Operators set a laser receiver's height on its mast several times a day, in wet gloves and without tools. This part holds the receiver to the mast.

- Mast: aluminium tube, 25.4 mm outside, 2 mm wall, vertical.
- Receiver: 1.25 kg. Its flat back is 50.8 mm wide and stands 37 mm from its own axis. It has two M5 threads, 10 mm deep, on a diagonal: 19 mm right and up, and 19 mm left and down, from the centre of the back.

Once set, the receiver must not slip or tilt, since any movement goes straight into the floor's height. A vibrator runs on the same machine at 50 Hz. Cement splash and hosing. 240 a year; the receiver stays on the part when it leaves the mast.

A block is simplest: 6061-T6 flat bar, sawn to 63.5 by 50.8 by 63.5 mm, drilled, tapped and anodised. Nothing needs bending or welding.

The mast runs through a 26 mm bore, loose enough to slide with grit about. Over 63.5 mm of height, that play could tilt the block by about 0.5°. One M8 hand screw at mid-height takes it up by pressing the mast against the far side of the bore, so the long bore lines up the receiver.

The bore lies 21 mm from the receiver's face, which leaves an 8 mm wall and keeps the weight close. On the other side the block reaches 42.5 mm from the mast's axis. This gives the M8 29.5 mm of thread, useful in aluminium that is worked every day.

Two 5.5 mm holes run right through for long M5 screws into the receiver. On the diagonal, they pass either side of the mast with 3.2 mm of wall.

The model, in CadQuery:

```python
"""Receiver clamp."""

import cadquery as cq

CLEAR = {3: 3.4, 4: 4.5, 5: 5.5, 6: 6.6, 8: 9, 10: 11, 12: 13.5, 16: 17.5}  # clearance holes
SIDES = (-1, 1)
CLAMP_L, CLAMP_W, CLAMP_H, CLAMP_BACK, CLAMP_SCREW_Y = 63.5, 50.8, 63.5, 21, 19


def make_receiver_clamp():
    clamp = cq.Workplane("XY").box(CLAMP_L, CLAMP_W, CLAMP_H).translate((CLAMP_L / 2 - CLAMP_BACK, 0, 0))
    bore = cq.Workplane("XY").circle(26 / 2).extrude(CLAMP_H, both=True)
    cross_hole = cq.Workplane("YZ").circle(8 / 2).extrude(CLAMP_L)
    screws = (
        cq.Workplane("YZ")
        .pushPoints([(s * CLAMP_SCREW_Y, s * CLAMP_SCREW_Y) for s in SIDES])
        .circle(CLEAR[5] / 2)
        .extrude(CLAMP_L, both=True)
    )
    return clamp.cut(bore).cut(cross_hole).cut(screws)


result = make_receiver_clamp()
```
